Rod-end cap of a pneumatic cylinder. Datum: mounting face, positive towards barrel.

- Barrel: 74.4 mm square, bore 63, joint at +34.5; O-ring 58 x 2.5. Each side but the port's has two sensor slots, 6.5 mm wide and 6.1 mm deep, 15.2 mm either side of centre.
- Four M8 screws on a 56.5 mm square, heads 11.5 x 26.7 mm sunk 0.3 mm, 5.9 kN each.
- Outside: 45 d11 centring diameter, 15 mm long.
- Rod 20 mm; pressed bush 28.045 x 20; snap-in seal 30 x 10.7 with a 32 mm bead.
- A 28 mm cushion boss enters to +14.5. Its seal, 36 x 7, floats 0.8 mm, lip at +39.5.
- Buffer ring, 40.3 to 52.2 mm across, from +28 to +44, with a 53.1 mm barb, a 3.6 mm peg to +20.5 and a 6 mm gap over the air drilling to the needle.
- Port face, mounting edge uppermost: G3/8 at +17, 10 mm left; M6 x 0.5 needle with 4 mm seat and 9 mm retainer at +23.5, 12.4 mm right.
- 20 bar peaks; -20 to +80 °C.
- 20,000 yearly.

So many seats and passages in one block, at 20,000 a year, justify a die casting in A380. The die forms the outline, screw holes, buffer seat and weight-saving pockets up to 24 mm deep. Fits, threads, air drillings and the end faces are machined.

The 62.9 mm spigot and the 28 H7 bush seat are cut in one chucking, which keeps rod and barrel in line. The spigot groove is 59 mm across, so the 2.5 mm cord has 2 mm of room and is squeezed by about 20 percent.

The cavity is bored to 29.5 mm. That clears the boss by 0.75 mm all round, yet still backs the cushion seal's heel. A 3.5 mm drilling takes trapped air to the needle.

At 20 bar on the bore less the rod, the thrust is 5.6 kN, or 1.4 kN a screw, well under the 5.9 kN preload. The nose extends 28.5 mm to hold bush and rod seal in line.

CAD program (CadQuery, mm):

```python
"""Front cap."""

import math
import cadquery as cq

BORE = 63
SIDE = 75
SCREW_SQUARE = 56.5
CENTRING_D = 44.85  # 45 d11
FRONT_CENTRING_L = 15
EDGE = 0.3  # broken edges
LEAD = 0.5  # lead-in of seats and shaft ends
SEAL_LEAD = (1, math.tan(math.radians(30)))  # along and across: lead-in that a seal passes
DRILL_POINT = 0.3  # a drill's cone, in diameters
CAP_L = 34.5
DRAFT = 1  # outside; the outline is widest at the barrel
BOSS_R = (SIDE - SCREW_SQUARE) / 2
FLANK = 31  # from the axis to the sunk side faces, just under the floors of the sensor slots
FLANK_BLEND = 1.5
COLLAR_L, COLLAR_RAMP = 12.5, 5.5  # the lands that follow the barrel's outline
COLLAR_EDGE = 0.6
NOTCH_FROM, NOTCH_TO = 11.8, 19  # in line with each sensor slot
BROW_BACK, BROW_Y = 1.3, 31.3  # the port wall stands back from the mounting face
PAD_BACK, PAD_NARROW, PAD_WIDE, PAD_R = 2.7, 48.6, 54, 2
RECESS_FLAT, RECESS_CORNER, RECESS_L, RECESS_LEDGE = 29.4, 9.8, 1, 0.6  # eight-sided sinking round the centring collar, with four pockets in its floor
RECESS_TOP = 17  # its two corners under the port face lie further out, to thin the casting there
RECESS_HUB_D, RECESS_DRAFT = 45.8, 3
POCKET_HUB_D, POCKET_RIB, POCKET_R = 46, 2, 1.5
POCKET_DEEP, POCKET_BY_NEEDLE, AIR_WALL = 24, 16.7, 3  # they leave that wall to every air space, and a hump round the port
POCKET_DRAFT, CORE_DRAFT, PIN_DRAFT, CORE_R = 1.9, 2.5, 3.4, 0.6
JOINT_CORE_AT, JOINT_CORE_W = 34.2, 3.4  # holes and slots in the face that the barrel covers
JOINT_HOLE_ANGLE, JOINT_HOLE_L = 10, 8.5
JOINT_SLOTS = [(0, 16, 9), (180, 16, 9), (270, 16, 9), (106, 12, 6), (86, 5, 12.5)]  # angle, length, depth
HEAD_ROOM_D, HEAD_ROOM_L, HEAD_ROOM_DRAFT = 14, 27, 1.8
SCREW_HOLE_D, SCREW_MOUTH_D = 8.6, 10
SPIGOT_D, SPIGOT_L = BORE - 0.1, 8
INNER_FACE = CAP_L + SPIGOT_L
SPIGOT_GROOVE_D = 59
SPIGOT_GROOVE_W = 3.15
SPIGOT_RING_Z = CAP_L + SPIGOT_L / 2
RIM_RELIEF = 0.5  # the spigot's rim stands back from its hub, so that it never meets the lip of the piston
CAVITY_D = 29.5  # bored close to the cushion boss, so that its shoulder backs the whole heel of the cushion seal
FRONT_CAVITY_FLOOR = 4
MOUTH_D = 33  # the cushion seal snaps in behind it
CUSHION_SEAL_L, CUSHION_FLOAT = 7, 0.8  # the seal floats in its groove, as a non-return valve
CUSHION_GROOVE_D, CUSHION_GROOVE_Z, CUSHION_GROOVE_W = 36, 33, CUSHION_SEAL_L + CUSHION_FLOAT
NOSE_L, NOSE_STEP, NOSE_ROOT_D, NOSE_TIP_D = 28.5, 1.2, 42.5, 41.6
COLLAR_R, STEP_R = 0.8, 1.2  # round the ends of collar and nose, and blend the nose's step
ROD_SEAL_D, ROD_SEAL_L = 30, 11
BEAD_D, BEAD_W, BEAD_BACK = 32, 2, 3  # groove that the rod seal snaps into
BUSH_D = 28
BUSH_L = 20
ROD_HOLE_D = 21
BUFFER_SEAT_BORE, BUFFER_SEAT_D, BUFFER_SEAT_L = 40, 52.5, 14.5
BUFFER_R, BUFFER_FLOOR = (BUFFER_SEAT_BORE + BUFFER_SEAT_D) / 4, INNER_FACE - BUFFER_SEAT_L
BARB_D, BARB_W, BARB_Z = 53.3, 2, INNER_FACE - 3.6  # the groove that it snaps into
PEG_ANGLE, PEG_D, PEG_L = 82.5, 4, 8  # a cored hole between port and needle; the ring's peg fills it, and keeps the gap over the bypass
PORT_X, PORT_Z = -10, 17
PORT_D = 16.66
PORT_THREAD_L = 12
PORT_CORE_D, PORT_DEPTH = 15, 16.5
THROAT_D, THROAT_DEPTH = 9, 31
NEEDLE_X, NEEDLE_Z = 12.4, 23.5
RETAINER_D = 9
RETAINER_L = 5
GLAND_D, GLAND_DEPTH = 7.5, 12.3
GLAND_MOUTH_D, GLAND_LEAD = 8.4, 20  # lead-in to ISO 3601-2, wider than the O-ring on its needle
NEEDLE_THREAD, NEEDLE_PITCH, NEEDLE_THREAD_DEPTH = 6, 0.5, 19.3
SEAT_D, SEAT_DEPTH, SEAT_HOLE_DEPTH = 4, 23, 33
BYPASS_D, BYPASS_X, BYPASS_DEPTH = 3.5, NEEDLE_X + 1, 21.1


def slope(degrees):
    return math.tan(math.radians(degrees))


def half_section(points, plane="XZ", origin=(0, 0, 0)):
    """The outline (radius, height) of a round piece, to be revolved about the plane's upright axis."""
    return cq.Workplane(plane, origin=origin).polyline(points).close()


def ring_section(inner_d, outer_d, z, length):
    return half_section([(inner_d / 2, z), (outer_d / 2, z), (outer_d / 2, z + length), (inner_d / 2, z + length)])


def drilling(*steps):
    """Half section of a stepped hole down from 0; steps are (diameter, depth)."""
    points, top = [(0, 0)], 0
    for d, depth in steps:
        points += [(d / 2, -top), (d / 2, -depth)]
        top = depth
    return [*points, (0, -top - DRILL_POINT * d)]


CORNERS = [(sx * SCREW_SQUARE / 2, sy * SCREW_SQUARE / 2) for sx, sy in ((1, 1), (-1, 1), (-1, -1), (1, -1))]
SLOTTED_SIDES = (0, 180, 270)  # the underside is like the sides


def turned(piece, angle):
    return piece.rotate((0, 0, 0), (0, 0, 1), angle)


def collar_land(y0, y1):
    """One raised land on a cap's +x side, between y0 and y1, with its ramp down to the flank."""
    crest, foot = CAP_L - COLLAR_L, CAP_L - COLLAR_L - COLLAR_RAMP
    top, low = SIDE / 2 - COLLAR_L * slope(DRAFT), FLANK - (CAP_L - foot) * slope(DRAFT)
    under_ramp = (
        cq.Workplane("XZ")
        .polyline([(2 * top - low, crest + COLLAR_RAMP), (2 * low - top, foot - COLLAR_RAMP), (2 * top - low, foot - COLLAR_RAMP)])
        .close()
        .extrude(SIDE, both=True)
    )
    return (
        cq.Workplane("XY", origin=(0, 0, CAP_L))
        .polyline([(FLANK - 3, y0), (SIDE / 2, y0), (SIDE / 2, y1), (FLANK - 3, y1)])
        .close()
        .extrude(-(CAP_L - foot + 2), taper=DRAFT)
        .cut(under_ramp)
        .edges()
        .filter(lambda e: e.Center().z < CAP_L - 1 and e.Center().x > FLANK and abs(e.Center().y) < SCREW_SQUARE / 2 - 1)
        .fillet(COLLAR_EDGE)
    )


def core(outline, depth, angle=PIN_DRAFT):
    """Die steel that stands on an outline: drafted, with a rounded tip."""
    steel = outline.extrude(depth, taper=angle)
    return steel.faces(">Z" if depth > 0 else "<Z").edges().fillet(CORE_R)


def octagon():
    diagonal = (RECESS_FLAT + RECESS_CORNER) / 2
    return cq.Wire.makePolygon(
        [
            (RECESS_FLAT, -RECESS_CORNER),
            (RECESS_FLAT, RECESS_CORNER),
            (diagonal, diagonal),
            (RECESS_TOP, RECESS_FLAT),
            (-RECESS_TOP, RECESS_FLAT),
            (-diagonal, diagonal),
            (-RECESS_FLAT, RECESS_CORNER),
            (-RECESS_FLAT, -RECESS_CORNER),
            (-RECESS_CORNER, -RECESS_FLAT),
            (RECESS_CORNER, -RECESS_FLAT),
        ],
        close=True,
    )


def pocket(way, depth):
    """The core of the pocket on the +y (1) or -y (-1) side, between two diagonal ribs."""
    rib = POCKET_RIB / math.sqrt(2)
    between_ribs = [(way * x, way * y) for x, y in ((0, rib), (SIDE, SIDE + rib), (-SIDE, SIDE + rib), (0, rib))]
    outline = (
        cq.Sketch()
        .face(octagon().offset2D(-RECESS_LEDGE, "intersection")[0])
        .polygon(between_ribs, mode="i")
        .circle(POCKET_HUB_D / 2, mode="s")
        .vertices()
        .fillet(POCKET_R)
    )
    return core(cq.Workplane("XY", origin=(0, 0, RECESS_L)).placeSketch(outline), depth - RECESS_L, POCKET_DRAFT)


def block_outline():
    """The square with its four screw bosses, blended into the flanks; the port side is filled up."""
    s = SCREW_SQUARE / 2
    across = FLANK + FLANK_BLEND - s
    along = math.sqrt((BOSS_R + FLANK_BLEND) ** 2 - across**2)
    part = BOSS_R / (BOSS_R + FLANK_BLEND)
    end = s - along  # of the flat flank
    out, near = s + across * part, s - along * part  # where blend and boss meet
    return (
        cq.Workplane("XY", origin=(0, 0, CAP_L))
        .moveTo(-s, SIDE / 2)
        .lineTo(s, SIDE / 2)
        .threePointArc((SIDE / 2, s), (out, near))
        .tangentArcPoint((FLANK, end), relative=False)
        .lineTo(FLANK, -end)
        .tangentArcPoint((out, -near), relative=False)
        .tangentArcPoint((near, -out), relative=False)
        .tangentArcPoint((end, -FLANK), relative=False)
        .lineTo(-end, -FLANK)
        .tangentArcPoint((-near, -out), relative=False)
        .tangentArcPoint((-out, -near), relative=False)
        .tangentArcPoint((-FLANK, -end), relative=False)
        .lineTo(-FLANK, end)
        .tangentArcPoint((-out, near), relative=False)
        .threePointArc((-SIDE / 2, s), (-s, SIDE / 2))
        .close()
    )


def cap_block():
    """The square part of the cap, as the die leaves it."""
    block = block_outline().extrude(-CAP_L, taper=DRAFT)
    lands = [collar_land(y0, y1) for y0, y1 in ((-NOTCH_FROM, NOTCH_FROM), (NOTCH_TO, SCREW_SQUARE / 2), (-SCREW_SQUARE / 2, -NOTCH_TO))]
    for angle in SLOTTED_SIDES:
        for land in lands:
            block = block.union(turned(land, angle))
    # The flat round port and needle, in the port face
    pad = (
        cq.Workplane("XZ", origin=(0, SIDE / 2, 0))
        .polyline([(-PAD_WIDE / 2, CAP_L), (-PAD_NARROW / 2, PAD_BACK), (PAD_NARROW / 2, PAD_BACK), (PAD_WIDE / 2, CAP_L)])
        .close()
        .extrude(2)
        .edges("|Y and <Z")
        .fillet(PAD_R)
    )
    brow = (
        cq.Workplane("XY", origin=(0, BROW_Y, 0))
        .rect(SCREW_SQUARE, BOSS_R, centered=(True, False))
        .extrude(BROW_BACK)
        .cut(cq.Workplane("XY").pushPoints(CORNERS[:2]).circle(BOSS_R - 1).extrude(BROW_BACK))
    )
    # The recess in the mounting face, and its four pockets between diagonal ribs
    recess = (
        cq.Workplane("XY")
        .placeSketch(cq.Sketch().face(octagon()).vertices().fillet(POCKET_R))
        .extrude(RECESS_L, taper=RECESS_DRAFT)
        .cut(cq.Solid.makeCone(RECESS_HUB_D / 2, RECESS_HUB_D / 2 + RECESS_L * slope(RECESS_DRAFT), RECESS_L))
    )
    hump = cq.Workplane("XZ", origin=(PORT_X, SIDE / 2, PORT_Z)).circle(PORT_D / 2 + AIR_WALL).extrude(SIDE / 2)
    block = block.union(pad).cut(brow).cut(recess).cut(pocket(1, POCKET_BY_NEEDLE).cut(hump))
    lower = pocket(-1, POCKET_DEEP)
    for angle in SLOTTED_SIDES:
        block = block.cut(turned(lower, angle + 90))
    return block


def seat_walls(z):
    """Inner and outer radius of the buffer's seat at that height."""
    lean = (INNER_FACE - z) * slope(CORE_DRAFT)
    return BUFFER_SEAT_BORE / 2 + lean, BUFFER_SEAT_D / 2 - lean


def inner_cores():
    """What the die cores out from the barrel's side: the buffer's seat, the joint face and the screw holes."""
    seat = half_section([*[(r, INNER_FACE) for r in seat_walls(INNER_FACE)], *[(r, BUFFER_FLOOR) for r in seat_walls(BUFFER_FLOOR)[::-1]]]).revolve()
    peg = cq.Workplane("XY", origin=(0, 0, BUFFER_FLOOR + CORE_R)).moveTo(BUFFER_R, 0).circle(PEG_D / 2)
    cores = [seat.faces("<Z").edges().fillet(CORE_R), turned(core(peg, -PEG_L - CORE_R), PEG_ANGLE)]
    joint = cq.Workplane("XY", origin=(0, 0, CAP_L))
    for side in (1, -1):
        pins = joint.polarArray(JOINT_CORE_AT, 45 + side * JOINT_HOLE_ANGLE, 360, 4).circle(JOINT_CORE_W / 2)
        cores.append(core(pins, -JOINT_HOLE_L))
    for angle, length, depth in JOINT_SLOTS:
        slot = cq.Workplane("XY", origin=(0, 0, CAP_L)).moveTo(JOINT_CORE_AT, 0).slot2D(length, JOINT_CORE_W, 90)
        cores.append(turned(core(slot, -depth), angle))
    screw_hole = half_section(
        [
            (0, 0),
            (HEAD_ROOM_D / 2, 0),
            (HEAD_ROOM_D / 2 - HEAD_ROOM_L * slope(HEAD_ROOM_DRAFT), HEAD_ROOM_L),
            (SCREW_HOLE_D / 2, HEAD_ROOM_L),
            (SCREW_MOUTH_D / 2, CAP_L),
            (0, CAP_L),
        ]
    ).revolve()
    return cores + [screw_hole.translate((x, y, 0)) for x, y in CORNERS]


SPIGOT = [(SPIGOT_D / 2 - SEAL_LEAD[1], INNER_FACE - RIM_RELIEF), (SPIGOT_D / 2, INNER_FACE - RIM_RELIEF - SEAL_LEAD[0]), (SPIGOT_D / 2, CAP_L)]
MOUTH = [(MOUTH_D / 2 + LEAD, INNER_FACE), (MOUTH_D / 2, INNER_FACE - LEAD), (MOUTH_D / 2, CUSHION_GROOVE_Z), (CAVITY_D / 2 + EDGE, CUSHION_GROOVE_Z), (CAVITY_D / 2, CUSHION_GROOVE_Z - EDGE)]
GLAND_LEAD_L = (GLAND_MOUTH_D - GLAND_D) / 2 / slope(GLAND_LEAD)


def cap_body(floor):
    """All but the nose, the rod's hole and the seats of bush and rod seal: block, spigot, cushion cavity, port, needle seat and screw holes."""
    spigot = half_section([(0, INNER_FACE), (BUFFER_R, INNER_FACE), (BUFFER_R, INNER_FACE - RIM_RELIEF), *SPIGOT, (0, CAP_L)]).revolve()
    cap = cap_block().union(spigot)
    cap = cap.cut(ring_section(SPIGOT_GROOVE_D, BORE + 1, SPIGOT_RING_Z - SPIGOT_GROOVE_W / 2, SPIGOT_GROOVE_W).revolve())
    for steel in inner_cores():
        cap = cap.cut(steel)
    cap = (
        cap.cut(half_section([(0, INNER_FACE), *MOUTH, (CAVITY_D / 2, floor), (0, floor)]).revolve())
        .cut(ring_section(0, CUSHION_GROOVE_D, CUSHION_GROOVE_Z, CUSHION_GROOVE_W).revolve())
        .cut(ring_section(2 * BUFFER_R, BARB_D, BARB_Z, BARB_W).revolve())
    )
    # Port, with its throat into the cavity
    port = (PORT_X, SIDE / 2, PORT_Z)
    cap = cap.cut(half_section(drilling((PORT_D, PORT_THREAD_L), (PORT_CORE_D, PORT_DEPTH), (THROAT_D, THROAT_DEPTH)), "XY", port).revolve())
    # Needle: retainer seat, gland, thread, chamber, and the seat hole into the cavity
    needle = (NEEDLE_X, SIDE / 2, NEEDLE_Z)
    steps = (RETAINER_D, RETAINER_L), (GLAND_D, GLAND_DEPTH), (NEEDLE_THREAD, NEEDLE_THREAD_DEPTH), (NEEDLE_THREAD - NEEDLE_PITCH, SEAT_DEPTH), (SEAT_D, SEAT_HOLE_DEPTH)
    cap = cap.cut(half_section(drilling(*steps), "XY", needle).revolve())
    gland = (NEEDLE_X, SIDE / 2 - RETAINER_L, NEEDLE_Z)
    for mouth, wide, d, sink in ((port, PORT_D + 2 * EDGE, PORT_D, EDGE), (needle, RETAINER_D + 2 * EDGE, RETAINER_D, EDGE), (gland, GLAND_MOUTH_D, GLAND_D, GLAND_LEAD_L)):
        cap = cap.cut(half_section([(0, 0), (wide / 2, 0), (d / 2, -sink), (0, -sink)], "XY", mouth).revolve())
    # Bypass from the cushioned air to the needle's chamber
    bypass = cq.Workplane("XY", origin=(BYPASS_X, SIDE / 2 - BYPASS_DEPTH, NEEDLE_Z)).circle(BYPASS_D / 2).extrude(INNER_FACE - NEEDLE_Z)
    return cap.cut(bypass)


NOSE = [(NOSE_TIP_D / 2, -NOSE_L), (NOSE_ROOT_D / 2, -FRONT_CENTRING_L - NOSE_STEP), (CENTRING_D / 2, -FRONT_CENTRING_L), (CENTRING_D / 2, 0)]

nose = (
    half_section([(0, -NOSE_L), *NOSE, (0, 0)])
    .revolve()
    .edges("%CIRCLE")
    .filter(lambda e: -NOSE_L + 1 < e.Center().z < -1)
    .fillet(STEP_R)
    .faces("<Z")
    .edges()
    .fillet(COLLAR_R)
)

seal_floor = ROD_SEAL_L - NOSE_L
bush_floor = FRONT_CAVITY_FLOOR - BUSH_L
# Seat of the bush, the rod's hole, and seat of the rod seal
rod_bore = half_section(
    [
        (0, FRONT_CAVITY_FLOOR),
        (BUSH_D / 2 + EDGE, FRONT_CAVITY_FLOOR),
        (BUSH_D / 2, FRONT_CAVITY_FLOOR - EDGE),
        (BUSH_D / 2, bush_floor),
        (ROD_HOLE_D / 2, bush_floor),
        (ROD_HOLE_D / 2, seal_floor),
        (ROD_SEAL_D / 2, seal_floor),
        (ROD_SEAL_D / 2, EDGE - NOSE_L),
        (ROD_SEAL_D / 2 + EDGE, -NOSE_L),
        (0, -NOSE_L),
    ]
).revolve()

result = (
    cap_body(FRONT_CAVITY_FLOOR)
    .union(nose)
    .cut(rod_bore)
    .cut(ring_section(0, BEAD_D, BEAD_BACK - NOSE_L, BEAD_W).revolve())
)
```
